- Stiffens a moulded rubber seal on the end of a linear slider, and is bonded into it.
- Datum: machine plate z = 0, centreline y = 0.
- The finished seal is 37.4 wide up to z = 26, then 20 wide up to z = 33. Its lower edge is at z = 6.7, with flanks rising at 30°. Only rubber may show at the rim, since the rail's walls are 0.6 mm away.
- The rubber is hollow round a 12 mm screw at z = 20; the hollow is 16 across at the core.
- Two M2.5 pan screws with 5 mm heads clamp the core at (±12, 20).
- At the end of travel, rubber stops press on the seal with 270 N each at (±14.6, 14.5). Steel collars, whose faces are 4.1 outside and 2.7 inside, back it at (±14.2, 15), and the same collars back it round the screws at (±12, 20).
- 3,000 a year.

The core gives the screws something hard to clamp and keeps the rubber flat. A plain plate of 0.8 mm DC01 is enough, because the stops' force passes almost straight through it into the collars: 270 N on about 7.5 mm² of collar face is 36 MPa. Without backing there, so thin a plate would bend.

Its outline follows the seal's at 0.8 mm inside, so a rim of rubber covers the steel edge toward the rail. The 16 mm bore matches the hollow and stays 2 mm clear of the screw. Two 2.9 mm holes pass the M2.5 screws, whose heads bear directly on the steel.

The plate is laser-cut, which needs no blanking die for this stepped outline, then tumbled, black-phosphated and primed so that the rubber bonds.

The model, in FreeCAD:

```python
"""Seal core."""

from math import radians, sin, tan

import FreeCAD as App
import Part
from FreeCAD import Vector

CLEAR = {2: 2.4, 2.5: 2.9, 3: 3.4, 4: 4.5}
SLOPE = 30
AXIS_Z = 20
BODY_FLAT = 18.4
STACK_Y = 12
STACK_W, STACK_Z, STACK_SHOULDER, STACK_TOP, STACK_TOP_W, STACK_R = 37.4, 6.7, 26, 33, 20, 1.8
PLATE_T = 0.8
PLATE_BORE = 16
CORE_INSET = 0.8


def outline(points):
    """A face in the YZ plane through corners (u, v, radius), each of them rounded."""
    corners = [Vector(0, u, v) for u, v, radius in points]
    arcs = []
    for i, (u, v, radius) in enumerate(points):
        corner = corners[i]
        back = (corners[i - 1] - corner).normalize()
        ahead = (corners[(i + 1) % len(corners)] - corner).normalize()
        half_angle = back.getAngle(ahead) / 2
        reach = radius / tan(half_angle)
        middle = (back + ahead).normalize() * (radius / sin(half_angle) - radius)
        arcs.append((corner + back * reach, corner + middle, corner + ahead * reach))
    edges = []
    for i, (start, middle, end) in enumerate(arcs):
        edges.append(Part.LineSegment(arcs[i - 1][2], start).toShape())
        edges.append(Part.Arc(start, middle, end).toShape())
    return Part.Face(Part.Wire(edges))


def both_sides(half):
    """The corners of a section that is symmetric about u = 0, from those of its right half."""
    return half + [(-p[0], *p[1:]) for p in reversed(half)]


def pair(y, z):
    return [(-y, z), (y, z)]


def stack_corners(inset=0):
    """The corners of the seal's outline, drawn in by inset all round."""
    side, top, low = STACK_W / 2 - inset, STACK_TOP_W / 2 - inset, STACK_Z + inset
    flat = BODY_FLAT / 2 - inset * tan(radians(SLOPE / 2))
    convex = max(STACK_R - inset, 0.8)
    return both_sides([(flat, low, convex), (side, low + (side - flat) * tan(radians(SLOPE)), convex), (side, STACK_SHOULDER - inset, convex),
                       (top, STACK_SHOULDER - inset, STACK_R + inset), (top, STACK_TOP - inset, convex)])


inset = CORE_INSET

plate = outline(stack_corners(inset)).extrude(Vector(PLATE_T, 0, 0))
plate = plate.cut(Part.makeCylinder(PLATE_BORE / 2, PLATE_T, Vector(0, 0, AXIS_Z), Vector(1, 0, 0)))
for y, z in pair(STACK_Y, AXIS_Z):
    plate = plate.cut(Part.makeCylinder(CLEAR[2.5] / 2, PLATE_T, Vector(0, y, z), Vector(1, 0, 0)))

result = plate
Part.show(result)
```
